- Carries and guides one 10 kg switchgear drawer, pulled with up to 150 N.
- Datum: x from the bay's middle, y from the frame's face, z from the shelf's upper face.
- Drawer tray: x -251 to 251.
- Bay walls at x ±273.5. The left has ledges at y 70 and 250, bearing at z 16.5, with hooks above that reach down to z 30. The right takes a rivet at y 70, z 27. The rear wall, y 415, has slots at x -30 and 245.
- An earth bar, 3 thick, runs up the left wall at y 280 to 330.
- A bus duct passes at x -259 to -53, y 402 to 415; its channels, 24 wide at x -205, -145 and -85, reach y 346. A shutter's leg, 8 x 3, passes at x 0, y 344.
- An interlock blade, y 103 to 106, dips 6.5 below the face between x -150 and -83. It may do so with the drawer home or 35 out, not between there and 70 out.
- A latch tooth on the tray's left side, y 222 to 242 at home, must catch at 35, 70 and 170 out.
- The drawer below has its top edge at z -9 and must not tip.
- Fronts leave a gap at z -6.5 to -4.
- 3,000 a year.

The drawer needs straight sides to run between, and the latch needs an edge to catch. Both come from folding: the sheet's sides rise into guides 18 mm high, 0.5 mm from the tray, and step out over the ledges. Their front ends flare by 20 degrees, so a drawer finds its way in.

Three notches in the left guide's corner are 21.4 mm long and give the 20 mm tooth 0.7 mm each way.

Two slots pass the blade at home and at 35 mm. Between them, and on to the 70 mm position, an 11.5 mm wide gate lets only the blade's nose in and stops it with its side.

An 8 mm front lip backs the gap between fronts. Two ribs pressed 6 mm down keep the drawer below from tipping. The left flange slips under the hooks and two tabs enter the rear wall, so one rivet is enough.

Punched and folded 1.52 mm galvanised sheet needs no painting.

The model, in FreeCAD:

```python
"""Shelf. Its sides are folded into two guides, flared at the front. Its slots take the interlock blade at the connected and test positions only;
elsewhere, as far as the isolated position, the blade's nose dips into the gate and is stopped by its side.
Three notches in the left guide's corner take the position latch, and a slit from the rear the shutter's leg.
Here x runs from the cubicle's left side, and the bay's middle is at x 315; y runs from the frame's face, z from the shelf's upper face."""

import math
import FreeCAD as App
import Part
from FreeCAD import Vector

PANEL_T = 1.52
FRAME_T = 2.28
PLATE_T = 3.04
RIVET_HOLE = 4.1
POST_W = 40
BEAD_W, BEAD_CORNER = 12, 4  # the ribs' width and corner radius at their bottom
INNER_L = POST_W + PANEL_T
BAY_BACK = 415
DECK_INSET = 2 * FRAME_T
MARGIN = 15
FRONT_W = 600
SHELF_LIP = 8
BAY_MIDDLE = MARGIN + FRONT_W / 2
BAY_R = 2 * BAY_MIDDLE - INNER_L
TRAY_W = 502
GUIDE_PLAY = 0.5
TRAY_L = BAY_MIDDLE - TRAY_W / 2
TEST = 35
ISOLATED = 70
PARKED = 170
SHELF_RIVET, SHELF_TAB_XS, SHELF_TAB = (70, 27), (285, 560), 20
HANDLE_X = 205
BLADE_Y = 103
BLADE_SLOT = (68, -6.5)
GATE_XS = (HANDLE_X - 35, HANDLE_X - 23.5)
GATE_YS = (BLADE_Y - ISOLATED - 2, BLADE_Y)
GUIDE_YS, GUIDE_H, GUIDE_FLARE, SHELF_FLANGE = (42, 338), 18, (28, 20), (275, 35)  # the flare's length and angle; the flange's end and top
RIB_XS, RIB_Y, RIB_L, RIB_H = (120, 510), 115, 150, 6  # hold down the drawer below
SHUTTER_Y = 342.5
SHUTTER_LEG = 8
LEG_PLAY = 1
LEG_MOUTH = 3.5
TOOTH_YS = (222, 242)
NOTCH_PLAY = 0.7
NOTCH_CORNER = (53, 8)
DROP_PITCH = 60
DROP_X = 170
DROP_XS = [DROP_X + k * DROP_PITCH for k in (-1, 0, 1)]
DUCT_FACE = 346
DUCT_WALL = 4
DUCT_ROOM = 16
DUCT_EDGES = (56, 262)
WAYS = {"X": Vector(1, 0, 0), "Y": Vector(0, 1, 0), "Z": Vector(0, 0, 1)}
TURNS = {"X": App.Rotation(Vector(1, 1, 1), 120), "Y": App.Rotation(Vector(1, 0, 0), 90), "Z": App.Rotation()}


def prism(face, axis, start, end):
    """Extrudes a face, drawn in XY, along an axis."""
    face.Placement = App.Placement(WAYS[axis] * start, TURNS[axis])
    return face.extrude(WAYS[axis] * (end - start))


def outline(points):
    corners = [Vector(x, y, 0) for x, y in points]
    return Part.Face(Part.makePolygon(corners + corners[:1]))


def folded(points, t):
    """The section of a folded sheet: one face follows the points, the metal lies to their left; the inside radius is one thickness."""
    corners = [Vector(x, y, 0) for x, y in points]
    ways = [(b - a).normalize() for a, b in zip(corners, corners[1:])]
    lefts = [Vector(-way.y, way.x, 0) for way in ways]
    sides = []
    for side in (0, t):
        edges, last = [], corners[0] + lefts[0] * side
        for corner, before, after, left, next_left in zip(corners[1:], ways, ways[1:], lefts, lefts[1:]):
            turn = math.atan2(before.cross(after).z, before.dot(after))
            reach = 2 * t if turn > 0 else -t
            centre = corner - before * (reach * math.tan(turn / 2)) + left * reach
            arc = [centre - n * (reach - side) for n in (left, (left + next_left).normalize(), next_left)]
            if (arc[0] - last).Length > 1e-6:
                edges.append(Part.makeLine(last, arc[0]))
            edges.append(Part.Arc(*arc).toShape())
            last = arc[2]
        edges.append(Part.makeLine(last, corners[-1] + lefts[-1] * side))
        sides.append(edges)
    first, final = [Part.makeLine(corners[k], corners[k] + lefts[k] * t) for k in (0, -1)]
    return Part.Face(Part.Wire(sides[0] + [final] + sides[1][::-1] + [first]))


def block(xs, ys, zs):
    return Part.makeBox(xs[1] - xs[0], ys[1] - ys[0], zs[1] - zs[0], Vector(xs[0], ys[0], zs[0]))


def about(size, middle=0):
    return middle - size / 2, middle + size / 2


def rounded_rectangle(w, h, r, centre):
    x, y = w / 2 - r, h / 2 - r
    arcs = [
        Part.makeCircle(r, centre + Vector(dx, dy, 0), Vector(0, 0, 1), angle, angle + 90)
        for dx, dy, angle in ((x, y, 0), (-x, y, 90), (-x, -y, 180), (x, -y, 270))
    ]
    edges = []
    for arc, following in zip(arcs, arcs[1:] + arcs[:1]):
        edges += [arc, Part.makeLine(arc.valueAt(arc.LastParameter), following.valueAt(following.FirstParameter))]
    return Part.Wire(edges)


def hold_down_ribs(level):
    """The back of the tray below runs under them, so that a drawn-out drawer can't tip."""
    ribs = []
    for x in RIB_XS:
        foot = rounded_rectangle(BEAD_W + 2 * RIB_H, RIB_L + 2 * RIB_H, BEAD_CORNER + RIB_H, Vector(x, RIB_Y, level))
        top = rounded_rectangle(BEAD_W, RIB_L, BEAD_CORNER, Vector(x, RIB_Y, level - RIB_H))
        ribs.append(Part.makeLoft([foot, top], True, True))
    return ribs


def duct_notch():
    """Lets the bus duct through the shelf."""
    notch = [block((DUCT_EDGES[0] - 1, DUCT_EDGES[1] + 1), (BAY_BACK - 15, BAY_BACK), (-PANEL_T, 0))]
    for x in DROP_XS:
        notch.append(block(about(DUCT_ROOM + 2 * DUCT_WALL + 2, x), (DUCT_FACE - 1, BAY_BACK), (-PANEL_T, 0)))
    return notch


def across_bay(points):
    """The mirror image of (x, y or z) points about the bay's middle, run backward."""
    return [(2 * BAY_MIDDLE - x, other) for x, other in points[::-1]]


t, guide, (length, angle) = PANEL_T, TRAY_L - GUIDE_PLAY - PANEL_T, GUIDE_FLARE
step_up, knee = [(guide, GUIDE_H - t), (guide, -t)], GUIDE_YS[0] - 6
flare = [(guide, GUIDE_YS[0]), (guide, knee), (guide - length * math.sin(math.radians(angle)), knee - length * math.cos(math.radians(angle)))]
edge = BAY_MIDDLE - (SHUTTER_LEG + LEG_PLAY) / 2
slit = [(edge - LEG_MOUTH, BAY_BACK), (edge, BAY_BACK - 2 * LEG_MOUTH), (edge, SHUTTER_Y - 2)]

shelf = prism(folded([(BAY_BACK, 0), (0, 0), (0, -SHELF_LIP)], t), "X", guide + 2 * t, 2 * BAY_MIDDLE - guide - 2 * t)
sheets = [
    block((INNER_L + 1, BAY_R - 1), (0, t), (-SHELF_LIP, -2 * t)),
    block((INNER_L + DECK_INSET, BAY_R - 1), (GUIDE_YS[1] + 5, BAY_BACK), (-t, 0)),
]
for side, end in (([(INNER_L, SHELF_FLANGE[1]), (INNER_L, GUIDE_H - t)], SHELF_FLANGE[0]), ([(INNER_L + DECK_INSET, GUIDE_H - t)], GUIDE_YS[1])):
    sheets.append(prism(folded(side + step_up + across_bay(side + step_up), t), "Y", GUIDE_YS[0], end))
for tab in (flare, across_bay(flare)):
    sheets.append(prism(folded(tab, t), "Z", 3 * t, GUIDE_H - 2 * t))
for x in SHELF_TAB_XS:
    sheets.append(block(about(SHELF_TAB, x), (BAY_BACK, BAY_BACK + 6), (-t, 0)))
for sheet in sheets:
    shelf = shelf.fuse(sheet).removeSplitter()

cuts = duct_notch()
cuts.append(Part.makeCylinder(RIVET_HOLE / 2, BAY_R - BAY_MIDDLE, Vector(BAY_MIDDLE, *SHELF_RIVET), Vector(1, 0, 0)))
for travel in (0, TEST):
    cuts.append(block(about(BLADE_SLOT[0], HANDLE_X + BLADE_SLOT[1]), about(PLATE_T + 2, BLADE_Y + PLATE_T / 2 - travel), (-t, 0)))
cuts.append(block(GATE_XS, GATE_YS, (-t, 0)))
cuts.append(prism(outline(slit + across_bay(slit)), "Z", -t, 0))
for travel in (TEST, ISOLATED, PARKED):
    cuts.append(block((NOTCH_CORNER[0], TRAY_L), (TOOTH_YS[0] - NOTCH_PLAY - travel, TOOTH_YS[1] + NOTCH_PLAY - travel), (NOTCH_CORNER[1], GUIDE_H)))
for tool in cuts:
    shelf = shelf.cut(tool)

for rib in hold_down_ribs(-t):
    shelf = shelf.fuse(rib)
for hollow in hold_down_ribs(0):
    shelf = shelf.cut(hollow)

result = shelf.removeSplitter()
Part.show(result)
```
